- Lets a walking toy's foot roller turn forwards and blocks it backwards, at each step.
- Datum: the pawl's pivot axis; x forward, y up, in mm.
- Roller: axis at (12.5, -8.5), 15 in diameter, 10 wide, with 18 ribs 1.25 deep. Each rib has a ramp in front and a radial back.
- Forks: two, with 4.6 between them and each 1.6 thick. Their slots are 2.4 wide and open at the top.
- A rib of the foot lies 2.3 above the pivot and closes the forks.
- Load: 20 N on the foot, which is 24 N at the bottom of the roller's grooves.
- The toy stands upright whenever it walks. Drag on the roller should be slight.
- 200,000 a year, two in each toy.

Gravity can do the work of a spring here, because the toy walks upright. The arm reaches forwards over the roller, and its own weight lays the tip between two ribs. Rolling forwards, each ramp lifts it by about 1.2 mm.

The tip rests at (11.3, -2.3), just behind the top of the roller. The crest of a rib's back then pushes its front face rearwards, square to that face, along a line that passes 2.0 mm below the pivot. That pulls the tip further in, so a harder push locks more firmly.

Acetal slides well on the ribs and in the forks without grease. Pivot and arm are one injection moulding: a 2.2 mm pin, 8.4 mm long, through a body 4 mm wide. The hub is 4 mm across, so the foot's rib keeps the pawl down with 0.3 mm to spare. There is nothing else to fit.

CAD program (CadQuery, mm):

```python
"""Pawl. Its weight lays its tip between the roller's ribs."""

import math
import cadquery as cq


def spot(at, reach, angle):
    """The point (x, y) that lies so far from another, at that angle above +x."""
    return at[0] + reach * math.cos(math.radians(angle)), at[1] + reach * math.sin(math.radians(angle))


ROLLER_D = 15
ROLLER_UP = 1
RIB_DEPTH, PAWL_AT, PAWL_W, PAWL_PIN, PAWL_TIP = 1.25, (-12.5, 9.5), 4, 2.2, 101

x, y = spot((-PAWL_AT[0], ROLLER_UP - PAWL_AT[1]), ROLLER_D / 2 - RIB_DEPTH + 0.05, PAWL_TIP)

hub = cq.Workplane("XY").circle(PAWL_PIN / 2 + 0.9).extrude(PAWL_W / 2, both=True)
arm = (
    cq.Workplane("XY")
    .polyline([(0, -1), (x - 4, 0), (x - 1.6, y + 1.1), (x - 0.3, y), (x, y), (x - 0.2, y + 2.6), (x - 4, 1.9), (0, 1.6)])
    .close()
    .extrude(PAWL_W / 2, both=True)
)
pin = cq.Workplane("XY").circle(PAWL_PIN / 2).extrude((PAWL_W + 4.4) / 2, both=True)

result = hub.union(arm).union(pin)
```
